- The closed left end of a cross-flow fan wheel, 92 mm in diameter, that turns at up to 1,400 rpm in cool, moist air. Seen from outside this end, the wheel turns anticlockwise, and the blades' outer edges must lead.
- Datum: the outer end face, on the axis.
- Outside, a steel journal of 6 mm diameter and 30 mm length carries this end of the wheel. Its bearing needs the outer 17 mm free.
- Inside, the next segment begins 59 mm from the datum. Its ring has a groove 1 mm deep, from radius 36 to 44.6 mm, for this part's blade tips. It is SAN, and the joint must be permanent.
- The wheel has 35 blades around. Their passing must not give a pure tone.
- Load: half the wheel's weight, about 2.2 N, and the blades' own centrifugal force.
- 300,000 a year.

SAN is settled by the neighbour, since the joint is an ultrasonic weld and both sides should be one plastic. The piece is moulded along its axis, with the journal laid in the mould.

A solid disc 2.5 mm thick closes the end. The blades rise 57.5 mm from it, so their tips enter the groove by 1 mm. They taper from 2 mm at the root to 0.8 mm at the tip, which is the draft they need to leave the mould. Spinning at 1,400 rpm, a blade of 0.9 g pulls outward with about 0.8 N. Even if all of that bent the thin tip section flat, the stress would stay below 4 MPa.

The blades stand up to 2.5 degrees off an even spacing, in three waves around the ring, to break up the tone. A 12 mm boss inside the disc grips the journal's knurled end over 13 mm, and a 2 mm cap closes it.

The part in CadQuery (millimetres):

```python
"""Fan end segment."""

import math
import cadquery as cq

DRAFT = 0.6
FAN_D = 92
SEGMENT_L = 59
RING_T = 2.5
SEAT = 1
BLADES, BLADE_R, BLADE_LEAD, BLADE_T, BLADE_SHIFT = 35, (36, 44.5), 8, (2, 0.8), 2.5
JOURNAL_D = 6
JOURNAL_IN = 13
SLOPE = math.tan(math.radians(DRAFT))


def turned(radius, angle):
    a = math.radians(angle)
    return cq.Vector(radius * math.cos(a), radius * math.sin(a), 0)


def post(d, length):
    """A round post below z = 0 that widens toward its foot."""
    return cq.Workplane(
        obj=cq.Solid.makeCone(d / 2 + SLOPE * length, d / 2, length, cq.Vector(0, 0, -length))
    )


camber = cq.Edge.makeThreePointArc(
    turned(BLADE_R[0], 0),
    turned(sum(BLADE_R) / 2 + 0.6, -BLADE_LEAD / 3),
    turned(BLADE_R[1], -BLADE_LEAD),
)
centre = camber.arcCenter()
radius = camber.radius()
root, tip = [(camber.positionAt(u) - centre) * 2 for u in (0, 1)]
length = SEGMENT_L + SEAT - RING_T

# the blade's length along the camber, with both ends drafted
sector = (
    cq.Workplane("XY", origin=(centre.x, centre.y, RING_T))
    .polyline([(0, 0), (tip.x, tip.y), (root.x, root.y)])
    .close()
    .extrude(length + 1, taper=math.degrees(math.atan((BLADE_T[0] - BLADE_T[1]) / 2 / length)))
)
blade = (
    cq.Workplane("XZ", origin=(centre.x, centre.y, RING_T))
    .polyline([
        (radius - BLADE_T[0] / 2, 0),
        (radius + BLADE_T[0] / 2, 0),
        (radius + BLADE_T[1] / 2, length),
        (radius - BLADE_T[1] / 2, length),
    ])
    .close()
    .revolve(360, (0, 0, 0), (0, 1, 0))
    .intersect(sector)
)
blades = cq.Workplane("XY").newObject([
    blade.val().rotate(
        cq.Vector(0, 0, 0),
        cq.Vector(0, 0, 1),
        360 * k / BLADES + BLADE_SHIFT * math.sin(6 * math.pi * k / BLADES),
    )
    for k in range(BLADES)
])  # an uneven pitch doesn't whistle

segment = (
    cq.Workplane("XY")
    .circle(FAN_D / 2)
    .extrude(RING_T)
    .union(blades)
    .union(post(2 * JOURNAL_D, JOURNAL_IN).translate((0, 0, JOURNAL_IN + 2)))  # moulded round the journal's knurl
    .cut(cq.Workplane("XY").circle(JOURNAL_D / 2).extrude(JOURNAL_IN))
)

result = segment
```
